A butterfly valve's disc turns at its lower end on this shaft, which takes half of the 8 kN that the water puts on the shut disc, but no torque. Measured downward from the pipe axis, the disc's 14 mm socket is open from 22 to about 40, a rubber lining with a 13 mm hole follows up to 44, and the iron body has a 14 mm greased bore from there to 61, where a toothed ring with a 6 mm hole shuts it in. It is pushed in from below through the rubber, must come out the same way for service although nothing of it stands out of the bore, and sits in damp surroundings; make 20,000 a year.

A plain cylinder does the job, 38 mm long, so it ends 1 mm short of the socket's floor and level with the end of the bore.

It is turned from 420 stainless bar, hardened and ground to 13.92 mm. That leaves 0.08 mm play in socket and body and a 0.46 mm squeeze all round in the rubber. On 17 mm of iron the load of 4 kN means 17 MPa on average, which a greased hard shaft bears without a bush.

Both ends have a 0.8 mm chamfer, to open the rubber hole without cutting it. An M5 thread, 11 mm deep in the outer end, takes a screw as a puller, and the shaft then draws the toothed ring out with it.

CAD program (OpenSCAD, mm):

```openscad
// Lower shaft. z = 0 is its outer end, 61 mm below the pipe axis, and z points up toward the axis.

$fn = 96;

PLUG_Z = -61;
SOCKET_Z = 23;
SHAFT_D = 13.92;
END_DRILL = 14;
END_THREAD = 11;
CHAMFER = 0.8;

eps = 0.01;

// A round bar that stands on z = 0, with both ends chamfered.
module bar(d, h, c) {
    rotate_extrude()
        polygon([
            [0, 0], [d / 2 - c, 0], [d / 2, c],
            [d / 2, h - c], [d / 2 - c, h], [0, h]
        ]);
}

// A blind hole up from z = 0, with the drill's point.
module drilled(d, depth) {
    rotate_extrude()
        polygon([
            [0, -eps], [d / 2, -eps], [d / 2, depth],
            [0, depth + d / 2 / tan(59)]
        ]);
}

// The M5 hole in a shaft's end.
module end_thread() {
    drilled(4.2, END_DRILL);
    translate([0, 0, -eps])
        cylinder(d = 5, h = END_THREAD + eps);
}

difference() {
    bar(SHAFT_D, -PLUG_Z - SOCKET_Z, CHAMFER);
    end_thread();  // for a puller, which draws the toothed washer too
}
```
